Warm water leaves a coil at the top of a rack door, but its hose is at the bottom. One pipe has to bring it down behind the coil's hinge-side edge.

Datum: the fin block's upper end (x, downward) and hinge-side edge (z). The pipe's axis lies in one plane, 20.6 mm behind the fins.
- Start: a copper elbow's socket, 22.3 mm bore and 7 mm deep; its floor is at x −32.8, z 272.7, and it opens towards the hinge.
- End: x 1,677.6, z 10, pointing down, in a threaded fitting with the same socket. The fitting's mouth is 24 mm further.
- Four rubber-lined clips for 22.2 mm pipe, 15 mm wide, at z 10 and x 20, 563, 1,106 and 1,649.
- Steel flanges and rivets stand up to 4 mm behind the fins.
- 27 l/min, with no more than 0.04 bar lost.
- A hose pull of 200 N at the mouth.
- 1,200 a year.

Nearly two metres of pipe with 0.04 bar to spend decides the bore. Copper tube of 22.2 × 1.2 mm fits the sockets and clips and runs at 1.46 m/s, which loses about 0.025 bar.

The two runs meet at a right angle in one plane, so a single mandrel bend does it, and there is no joint between the elbow and the fitting. The bend's radius is 35 mm, about 1.6 diameters. It ends 2.2 mm below the top of the fins, and the first clip begins 10 mm further on, on straight pipe. The pipe's near side stays 9.5 mm from the fins, clear of the rivets.

The last clip is close to the end, so a sideways pull has little leverage: 200 N at 52.6 mm gives 200 × 52.6 / 394 mm³ = 27 MPa, about half of what annealed copper bears before it yields. A pull along the pipe relies on the clips' grip, 50 N each, which has to be tested.

CAD program (CadQuery, mm):

```python
"""Return nozzle. x and z are the brief's; y runs backward from the fins' front, which is 82.5 mm ahead of their back."""

from math import cos, radians, sin
import cadquery as cq

PITCH = 31.75
CIRCUITS = 18
ROWS = 3
STAGGER = 30  # the middle one of the coil's three tube rows lies half a pitch further from the hinge
ROW_PITCH = PITCH * cos(radians(STAGGER))
ROW_Y = [(row + 0.5) * ROW_PITCH for row in range(ROWS)]
DEPTH = ROWS * ROW_PITCH
FIN_PITCH = 2.54  # 10 fins an inch
FINS, BAY_PACKS = 32, 4  # fins in a pack, and packs that butt together in a bay
BAYS = 5
PACK = FINS * FIN_PITCH
BAY = BAY_PACKS * PACK
SHEET_T = 1.5
COLLAR_H = 1.5
SUPPORT_X = [(i + 1) * BAY + i * (SHEET_T + COLLAR_H) for i in range(BAYS - 1)]
BAY_X = [0] + [x + SHEET_T + COLLAR_H for x in SUPPORT_X]
LENGTH = BAY_X[-1] + BAY
RIVET_Z = 16
HEADER_D, HEADER_WALL = 22.2, 1.2  # 7/8 in copper water tube
HEADER_BORE = HEADER_D - 2 * HEADER_WALL
HEADER_X = 42  # from the fins
NOZZLE_Z = CIRCUITS / 2 * PITCH
RETURN_ANGLE = 75
ELBOW_R = 13
NOZZLE_R = 35
RETURN_END = LENGTH + 40
CLIP_D = 28.2
CLIP_REACH = 26
STANDOFF_L = 8
NOZZLE_Y = DEPTH - SHEET_T + STANDOFF_L + CLIP_D / 2
RETURN_Z = CLIP_REACH - RIVET_Z
ELBOW_REACH = (NOZZLE_Y - ROW_Y[2]) / sin(radians(RETURN_ANGLE))
RETURN_X = ELBOW_REACH * cos(radians(RETURN_ANGLE)) - HEADER_X

path = (
    cq.Workplane("XZ", origin=(0, NOZZLE_Y, 0))
    .moveTo(RETURN_X, NOZZLE_Z - ELBOW_R)
    .lineTo(RETURN_X, RETURN_Z + NOZZLE_R)
    .tangentArcPoint((RETURN_X + NOZZLE_R, RETURN_Z), relative=False)
    .lineTo(RETURN_END, RETURN_Z)
)

result = (
    cq.Workplane("XY", origin=(RETURN_X, NOZZLE_Y, NOZZLE_Z - ELBOW_R))
    .circle(HEADER_D / 2)
    .circle(HEADER_BORE / 2)
    .sweep(path)
)
```
